**Link between shoulder and elbow of a robot arm, 40 a year**
- Holds two joint units on parallel axes 400 mm apart. Both go in from the same side; depths run from that side's mouth.
- Shoulder unit: 89 mm case, flange seated at 26.5, then a 66 mm body. Eight M4 screws on a 75 circle.
- Elbow unit: 83 mm case, flange seated at 42, then a 66 mm body. Eight M3 screws on a 77 circle.
- On both circles the screws stand at 30, 60, 120, 150, 210, 240, 300 and 330°, and a 3 mm dowel at 15° stands 4 mm out of the flange. Angles run from the line toward the other unit, anticlockwise as seen from the circuit boards' side.
- Both units end in a circuit board with plugs, about 98 deep, which must be reachable. A harness joins the boards.
- The neighbouring links are 98 mm across at the shoulder and 91 at the elbow, and turn 0.5 mm from the mouths.
- Peak torque: 150 N·m at the shoulder, 80 at the elbow. With the link upright, the arm's slewing twists it with up to 150 N·m.
- Rain and dust must stay out of the mouths.

Since both boards and the harness must be reached from the far side, the link is an open tray between two barrels, closed by a separate cover. Sand casting in A356-T6 makes tray, barrels and lugs in one piece at 40 a year; the sides have 1° of draft.

An open tray is weak in twist, and the slewing arm puts up to 150 N·m on it. Four diagonal ribs, 3.5 mm thick, zigzag between the 4 mm side walls. They stop 3 mm under the rim, so the harness passes over them.

The barrels are bored to 90 and 84 mm, which leaves 0.5 mm round each case. Each has a 9 mm thick ring bored to 66, which centres the unit and holds its threads. The slewing twist tilts the shoulder unit about the link's length. The squared sines of the eight screw angles add up to 4, so the most loaded M4, 60° from that line, is pulled with 150 × sin 60° / (4 × 0.0375) = 866 N.

A shallow groove in each mouth takes an O-ring. Eight M3 lugs along the rim hold the cover.

The model, in FreeCAD:

```python
"""Upper arm."""

import math
import FreeCAD as App
import Part
from FreeCAD import Vector

UPPER_L = 400
SEAM = 0.5
DRAFT = 1
SHOULDER_D = 98
ELBOW_D = 91
LINK_WALL = 3.5
RIB_T = 3.5
RIB_TOP = -3
J2_FACE = 23
J3_FACE = 39
J2_SEAM, J3_SEAM = 61, 61
SEAM_CORD = 1.5
SEAM_GROOVE = 0.75
MOUTHS = {"J2": J2_SEAM + SEAM - J2_FACE, "J3": J3_SEAM + SEAM - J3_FACE}
THROAT = 10
LEAD = 0.4
CLOCK_PIN = (3, 8)


def spaced(count, first=0):
    return tuple(first + k * 360 / count for k in range(count))


def circle_of(pcd, angles):
    return [Vector(pcd / 2 * math.cos(math.radians(a)), pcd / 2 * math.sin(math.radians(a)), 0) for a in angles]


class Size:
    """One size of joint cartridge. Depths run from the output face inward."""

    def __init__(self, od, pcd, screw, screws, flange):
        self.od = od
        self.pcd = pcd  # the long screws
        self.screw = screw
        self.screws = screws
        self.flange = flange  # motor housing: front depth, flange thickness, body diameter
        self.seat = flange[0] + flange[1]
        self.barrel = od + 1  # the links are bored to this
        self.clock = circle_of(pcd, [180 / screws])
        self.closing = spaced(screws)[::3]
        self.mounting = tuple(a for a in spaced(screws) if a not in self.closing)


S25 = Size(od=89, pcd=75, screw=4, screws=12, flange=(57.5, 7.5, 66))
S20 = Size(od=83, pcd=77, screw=3, screws=12, flange=(58.5, 6, 66))
SEAT_RING = {S25: 9, S20: 9}


class Beam:
    """Upper arm or forearm: an open tray with a barrel at each end. Its rim is z = 0, and it runs along x."""

    def __init__(self, length, barrels, back, wall, edge, screws, ribs):
        self.length = length
        self.barrels = barrels  # diameter at the seam and depth, for each end
        self.back = back
        self.wall = wall  # of the tray
        self.edge = edge  # radius of the back's long edges
        self.screws = screws  # along the link
        self.ribs = ribs  # where the diagonals, which take the tray's torsion, meet its sides

    def radius(self, end):
        return self.barrels[end][0] / 2 + self.barrels[end][1] * math.tan(math.radians(DRAFT))

    def half(self, x):
        return self.radius(0) + (self.radius(1) - self.radius(0)) * x / self.length

    def screw_spots(self):
        """The end pairs stand further out, beside the joints."""
        return [(x, side * (self.half(x) - (17 if x in self.screws[1:-1] else 8.5))) for x in self.screws for side in (-1, 1)]


UPPER_RIM = 138
UPPER = Beam(length=UPPER_L, barrels=((SHOULDER_D, UPPER_RIM - J2_SEAM - SEAM), (ELBOW_D, UPPER_RIM - J3_SEAM - SEAM)),
             back=42, wall=4, edge=30, screws=(15, 138, 262, 385), ribs=(50, 138, 200, 262, 350))


def rod(d, z0, z1, at=Vector(0, 0, 0)):
    return Part.makeCylinder(d / 2, z1 - z0, at + Vector(0, 0, z0))


J2_IN = App.Placement(Vector(0, 0, J2_FACE - UPPER_RIM), App.Rotation())
J3_IN = App.Placement(Vector(UPPER_L, 0, J3_FACE - UPPER_RIM), App.Rotation(Vector(0, 0, 1), 180))


def seat_ring(s):
    """The openings of the ring in a barrel that centres a cartridge and takes its long screws."""
    top = s.seat + SEAT_RING[s]
    bores = [rod(s.flange[2], s.seat, top),
             Part.makeCone(s.flange[2] / 2 + LEAD, s.flange[2] / 2, LEAD, Vector(0, 0, s.seat))]
    bores += [rod(s.screw, s.seat, top, p) for p in circle_of(s.pcd, s.mounting)]
    bores += [rod(CLOCK_PIN[0] + 0.1, s.seat, top, p) for p in s.clock]
    return bores


def sealed_mouth(s, joint):
    """The bore that a cartridge slides into, with the groove for the seam's O-ring."""
    mouth = MOUTHS[joint]
    return [rod(s.barrel, mouth, s.seat),
            rod(s.barrel + 2 * SEAM_CORD + 0.2, mouth, mouth + SEAM_GROOVE)]


def beam_corners(b, inset, z):
    """Where the straight sides meet the two barrels."""
    lean = math.asin((b.radius(0) - b.radius(1)) / b.length)
    return [Vector(end * b.length + (b.radius(end) - inset) * math.sin(lean), side * (b.radius(end) - inset) * math.cos(lean), z)
            for end, side in ((0, -1), (1, -1), (1, 1), (0, 1))]


def beam_body(b, wall=0.0):
    slope, tray = math.tan(math.radians(DRAFT)), b.wall * wall / LINK_WALL
    back = b.back - tray
    outlines = []
    for depth in (0, back):
        corners = beam_corners(b, tray + 0.3 + depth * slope, -depth)
        outlines.append(Part.makePolygon(corners + corners[:1]))
    body = Part.makeLoft(outlines, True, True)
    long_edges = [e for e in body.Edges if abs(e.CenterOfMass.z + back) < 0.01 and e.Length > b.length / 2]
    body = body.makeFillet(b.edge - tray, long_edges)
    cones = []
    for end, (d, depth) in enumerate(b.barrels):
        cone = Part.makeCone(d / 2 - wall, b.radius(end) - wall, depth, Vector(0, 0, -depth))
        cone.rotate(Vector(0, 0, 0), Vector(0, 0, 1), 180 * (1 - end))
        cone.translate(Vector(end * b.length, 0, 0))
        cones.append(cone)
    body = body.fuse(cones).removeSplitter()
    throat = [e for e in body.Edges if type(e.Curve) not in (Part.Line, Part.Circle) and e.CenterOfMass.z < -1
              or type(e.Curve) is Part.Circle and abs(e.CenterOfMass.z + back) < 0.01]
    return body.makeFillet(THROAT + wall, throat)


def beam_lugs(b):
    lugs = []
    for x, y in b.screw_spots():
        side = math.copysign(b.half(x) - 2, y)
        left, right = Vector(x - 4.5, y, -9), Vector(x + 4.5, y, -9)
        nose = Part.Arc(left, Vector(x, y - math.copysign(4.5, y), -9), right).toShape()
        sides = Part.makePolygon([right, Vector(x + 4.5, side, -9), Vector(x - 4.5, side, -9), left])
        lugs.append(Part.Face(Part.Wire([nose] + sides.Edges)).extrude(Vector(0, 0, 9)))
    return lugs


def beam_ribs(b):
    """One zigzag with round ends. Its outer corners end within the tray's wall."""
    nodes = [Vector(x, (-1) ** k * (b.half(x) - b.wall), RIB_TOP) for k, x in enumerate(b.ribs)]
    r = RIB_T / 2
    along = [(end - start).normalize() for start, end in zip(nodes, nodes[1:])]
    across = [Vector(-d.y, d.x, 0) for d in along]
    offsets = [across[0] * r]
    offsets += [(p + q) * (r / (1 + p.dot(q))) for p, q in zip(across, across[1:])]
    offsets += [across[-1] * r]
    left = [node + offset for node, offset in zip(nodes, offsets)]
    right = [node - offset for node, offset in zip(nodes, offsets)]
    last = Part.Arc(left[-1], nodes[-1] + along[-1] * r, right[-1]).toShape()
    first = Part.Arc(right[0], nodes[0] - along[0] * r, left[0]).toShape()
    outline = Part.Wire(Part.makePolygon(left).Edges + [last] + Part.makePolygon(right[::-1]).Edges + [first])
    ribs = Part.Face(outline).extrude(Vector(0, 0, -b.back - THROAT))
    return ribs.common(beam_body(b, LINK_WALL / 2))


def beam_shell(b):
    shell = beam_body(b).cut(beam_body(b, LINK_WALL))
    shell = shell.fuse(beam_lugs(b) + [beam_ribs(b)]).removeSplitter()
    return shell.cut([rod(3, -9, 0, Vector(x, y, 0)) for x, y in b.screw_spots()])


def make_upper_arm():
    link = beam_shell(UPPER)
    for joint, s, frame, d in (("J2", S25, J2_IN, SHOULDER_D), ("J3", S20, J3_IN, ELBOW_D)):
        place = frame.toMatrix()
        # the cylinder's seam lies in the barrel's wall, away from the tray
        core = rod(d - 2, MOUTHS[joint], s.seat + SEAT_RING[s])
        core.rotate(Vector(0, 0, 0), Vector(0, 0, 1), 180)
        link = link.fuse(core.transformed(place)).removeSplitter()
        link = link.cut([tool.transformed(place) for tool in sealed_mouth(s, joint) + seat_ring(s)])
    return link.removeSplitter()


result = make_upper_arm()
Part.show(result)
```
